Turned 60° by a finger wing, this part tightens a collet round a pipette's volume screw and must stay tight by itself. With the collet's top as datum, the collet is Ø10.4 and tapers at 15° to the axis over its last 1.5 mm. The surrounding sleeve has a Ø14 bore, then an M16 × 2 thread from +4 to +16.6. The volume screw's Ø8.9 collar travels inside, from 0 to +14.1. The wing is pushed on from above after tightening, in whichever of eight positions puts it across the handle: it seats at +12, has a Ø11.3 socket with eight keys 1.3 wide, and offers a shoulder at +18.2 to hold on to. The wing takes 150 N mm. Damp air mustn't make it bind; the need is 50,000 a year.

Stiff threads that don't swell call for glass-filled PBT, moulded.

The nose is Ø13.6 and guided in the sleeve's bore. Its mouth is an internal 15° cone that closes over the collet; in 60° the 2 mm pitch moves it 0.33 mm. The thread is 7 mm long and, at this pitch on Ø16, shallow enough to hold itself. The bore is Ø9.2 or more throughout, so the Ø8.9 collar passes.

Above the thread a Ø11.1 neck is slit into eight fingers by 1.6 mm slots, which take the wing's keys and pass on its torque. The fingers have 0.4 mm barbs, 0.25 mm above the wing's shoulder when it is seated. Going in, each finger bends about 0.35 mm over 6.5 mm. At 0.9 mm thick that is 1.5 × 0.9 × 0.35 / 6.5² = 1.1% strain, which this brittle grade stands.

The part in build123d (millimetres):

```python
"""Lock screw, upright, with z = 0 at its mouth: 2 mm below the collet's top when tight.

LOCK_THREAD and the sizes that end in _Z or _TOP are heights above the end of the pipette's shaft; the collet's top is at 199.
"""

from math import radians, tan
from build123d import *

SCREW_PITCH = 1.25
TURNS = 10
STROKE = TURNS * SCREW_PITCH
SCREW_Z = 162
SCREW_L = 50.5
COLLAR_D = 8.9
COLLAR_T = 1
SLEEVE_BORE = 14
COLLET_D = 10.4
COLLET_TOP = SCREW_Z + SCREW_L - COLLAR_T - STROKE
CONE_H = 1.5
CONE_SLOPE = tan(radians(15))
LOCK_D = 16
LOCK_THREAD = (204, 211)
LOCK_Z = 197
LOCK_TOP = 218.5
LOCK_NECK = 11.1
LOCK_NOSE, LOCK_MOUTH = SLEEVE_BORE - 0.4, COLLET_D + 2 * CONE_SLOPE * (COLLET_TOP - CONE_H - LOCK_Z)
SNAP_Z, SNAP_BARB = 217.2, 0.4  # the lock screw ends in fingers, whose barbs snap over a shoulder in the wing
SNAP_ROOM = 0.25  # between shoulder and barbs once the wing is seated
LOCK_KEYS, LOCK_KEY = 8, 1.6  # the wing goes on straight across once the lock is tight

start, end, snap, top = (z - LOCK_Z for z in (*LOCK_THREAD, SNAP_Z + SNAP_ROOM, LOCK_TOP))
mouth, bore, nose, neck = LOCK_MOUTH / 2, COLLAR_D / 2 + 0.3, LOCK_NOSE / 2, LOCK_NECK / 2
with BuildPart() as screw:
    with BuildSketch(Plane.XZ):
        Polygon((mouth, 0), (nose - 0.1, 0), (nose, start), (LOCK_D / 2, start), (LOCK_D / 2, end), (neck, end),
                (neck, snap), (neck + SNAP_BARB, snap), (neck + SNAP_BARB, snap + 0.3), (neck - 0.05, top), (bore - 0.06, top),
                (bore - 0.13, end), (bore, (mouth - bore) / CONE_SLOPE), align=None)
    revolve(axis=Axis.Z)
    with BuildSketch(Plane.XY.offset(top)), PolarLocations(neck, LOCK_KEYS):  # slits, which take the wing's keys
        Rectangle(3, LOCK_KEY)
    extrude(amount=end - top, taper=0.6, mode=Mode.SUBTRACT)

result = screw.part
```
